A water heater hangs on a kitchen wall by two of these, one high and one low, 132 mm apart. Each is bolted to the heater's flat back.

Requirements, from the middle between the two bolts:
- Bolts: M5, 40 mm to each side, heads 3.5 mm high and 8 mm across flats.
- Wall: two 4.5 mm screws per hanger, heads up to 9 mm across. The fitter hangs the heater over screws already in the wall.
- The back stays parallel to the wall. From 56 mm left of the middle outward, the back stands 0.5 mm proud.
- Load, with a factor of two included: 240 N down on one hanger alone, and 220 N outward on the upper one.
- Damp cupboard.
- 100,000 a year.

The fitter lowers the heater onto the screws, so the hanger needs keyholes, with room behind them for the screw heads. A strip bent into a hat gives both: its web lies on the heater and its two feet on the wall, 9 mm away. That leaves 7.1 mm for the screw heads, or 6.6 mm where the back stands proud, and clears the bolt heads.

The keyholes are 130 mm apart, with a 10 mm entry and a 5 mm slot above it.

Thickness follows from the outward pull. Each screw takes 110 N, 25 mm from the bolt. Across the 5.5 mm bolt hole a strip 32 mm high and 1.9 mm thick then sees 2750 / 15.9 = 172 MPa. Mild steel S235 carries that. The downward load acts on the legs edgewise and hardly stresses them.

A progressive die pierces and bends the strip at 2 mm inside radius; tumbling and paint follow.

CAD program (OpenSCAD, mm):

```openscad
// Hanger. The web lies on the heater's back and the feet on the wall; the keyholes' slots point to +x, which is up.

$fn = 96;

HANGER_T = 1.9;
HANGER_H = 32;
BEND_R = 2;
HANGER_WEB = 100;
HANGER_SPAN = 152;
HANGER_OFF = 9;
HANGER_PITCH = 80;
HANGER_HOLE = 5.5;
// for 4.5 mm wall screws
KEY_PITCH = 130;
KEY_D = 10;
KEY_W = 5;
KEY_RISE = 11;

eps = 0.01;

function arc(centre, r, from, to, steps = $fn / 4) =
    [for (i = [0 : steps])
        let (a = from + (to - from) * i / steps)
        centre + r * [cos(a), sin(a)]];

// A strip with its web on z = 0, two legs upward and two feet outward; lengths along the middle of the sheet.
module hat(thickness, height, web, leg, foot) {
    inside = (web - thickness) / 2;
    outside = (web + thickness) / 2;
    end = web / 2 + foot;
    web_bend = [inside - BEND_R, thickness + BEND_R];
    foot_bend = [outside + BEND_R, leg - BEND_R];
    half = concat(
        arc(web_bend, BEND_R + thickness, -90, 0),
        arc(foot_bend, BEND_R, 180, 90),
        [[end, leg], [end, leg + thickness]],
        arc(foot_bend, BEND_R + thickness, 90, 180),
        arc(web_bend, BEND_R, 0, -90)
    );
    other_half = [for (i = [len(half) - 1 : -1 : 0]) [-half[i][0], half[i][1]]];

    rotate([90, 0, 90])
        linear_extrude(height, center = true)
            polygon(concat(half, other_half));
}

module holes() {
    for (y = [-1, 1] * HANGER_PITCH / 2)
        translate([0, y, -eps])
            cylinder(d = HANGER_HOLE, h = HANGER_OFF + 2 * eps);
}

module key_slots() {
    for (y = [-1, 1] * KEY_PITCH / 2)
        hull()
            for (x = [-1, 1] * KEY_RISE / 2)
                translate([x, y, -eps])
                    cylinder(d = KEY_W, h = HANGER_OFF + 2 * eps);
}

module key_heads() {
    for (y = [-1, 1] * KEY_PITCH / 2)
        translate([-KEY_RISE / 2, y, -eps])
            cylinder(d = KEY_D, h = HANGER_OFF + 2 * eps);
}

module hanger() {
    difference() {
        hat(HANGER_T, HANGER_H, HANGER_WEB, HANGER_OFF - HANGER_T, (HANGER_SPAN - HANGER_WEB) / 2);
        holes();
        key_slots();
        key_heads();
    }
}

hanger();
```
